A mobile robot's battery is lifted into its bay from below, through an opening in the floor plate. This part guides one side of it and keeps it from shifting sideways; another stands opposite.

The battery is 160 mm wide and 160 long and weighs 4.7 kg. Its underside lies 1.8 mm below the plate's top face. The opening's edge is 81 mm from the battery's centre plane. Two tapped M4 holes in the plate lie 96 mm from that plane, 30 mm to each side of the middle. Other parts clamp the battery from above and below. The worst load comes when the robot is laid on its side for service and set down hard: 3 g, or 140 N. Make 4,000 a year, for dry indoor use.

A plain angle in 1.9 mm DC01 sheet, cut by laser and bent once, is enough for a guide that carries load only now and then.

The upright leg's inner face stands 81 mm from the centre plane, level with the opening's edge. The battery so has 1 mm of play and meets no ledge on its way up. The leg rises about 25 mm above the plate and is 90 mm long.

With all 140 N at its top edge, the moment is 140 × 24 = 3,400 N mm. At the screw holes the section is 81 × 1.9² / 6 = 49 mm³, so the stress is 69 MPa, about half of what this steel bears before it yields.

The foot points away from the battery, which leaves its two 4.5 mm screw holes open to a driver from above.

CAD program (FreeCAD, mm):

```python
"""Battery angle. The floor plate's top face lies at z = 35.075, and the battery's centre plane at x = 0."""

import math
import FreeCAD as App
import Part
from FreeCAD import Vector


def corners(w, h, x=0, y=0):
    return [(x + i * w / 2, y + j * h / 2) for i in SIDES for j in SIDES]


SIDES = (1, -1)
PLATE = 4.76
THIN = 1.9
CLEAR = {3: 3.4, 4: 4.5, 5: 5.5, 6: 6.6}
CASTOR_H = 70
PIVOT_BLOCK_H = 34.925
FLOOR_TOP = CASTOR_H - PIVOT_BLOCK_H
FLOOR_Z = FLOOR_TOP - PLATE
BATTERY_W = 160
BATTERY_PLAY = 1
ANGLE_SCREWS = corners(192, 60)


def folded_angle(x, z, leg, t, start, end):
    """Sheet bent along its middle line, with the bend at x, z and one leg up and one along +x, from start to end of Y."""
    h = t / 2
    bend = Vector(x + 1.5 * t, start, z + 1.5 * t)

    def on_bend(radius):
        return (
            bend + Vector(-radius, 0, 0),
            bend + Vector(-radius * math.sqrt(0.5), 0, -radius * math.sqrt(0.5)),
            bend + Vector(0, 0, -radius),
        )

    outer = on_bend(2 * t)
    inner = on_bend(t)
    top_outer = Vector(x - h, start, z + leg)
    top_inner = Vector(x + h, start, z + leg)
    end_outer = Vector(x + leg, start, z - h)
    end_inner = Vector(x + leg, start, z + h)
    section = Part.Wire([
        Part.LineSegment(top_outer, outer[0]).toShape(),
        Part.Arc(*outer).toShape(),
        Part.LineSegment(outer[2], end_outer).toShape(),
        Part.LineSegment(end_outer, end_inner).toShape(),
        Part.LineSegment(end_inner, inner[2]).toShape(),
        Part.Arc(*inner[::-1]).toShape(),
        Part.LineSegment(inner[0], top_inner).toShape(),
        Part.LineSegment(top_inner, top_outer).toShape(),
    ])
    return Part.Face(section).extrude(Vector(0, end - start, 0))


x, z = (BATTERY_W + THIN) / 2 + BATTERY_PLAY, FLOOR_TOP + THIN / 2
angle = folded_angle(x, z, 24, THIN, -45, 45)
for cx, cy in ANGLE_SCREWS[:2]:
    angle = angle.cut(Part.makeCylinder(CLEAR[4] / 2, z + THIN - FLOOR_Z, Vector(cx, cy, FLOOR_Z)))

result = angle
Part.show(result)
```
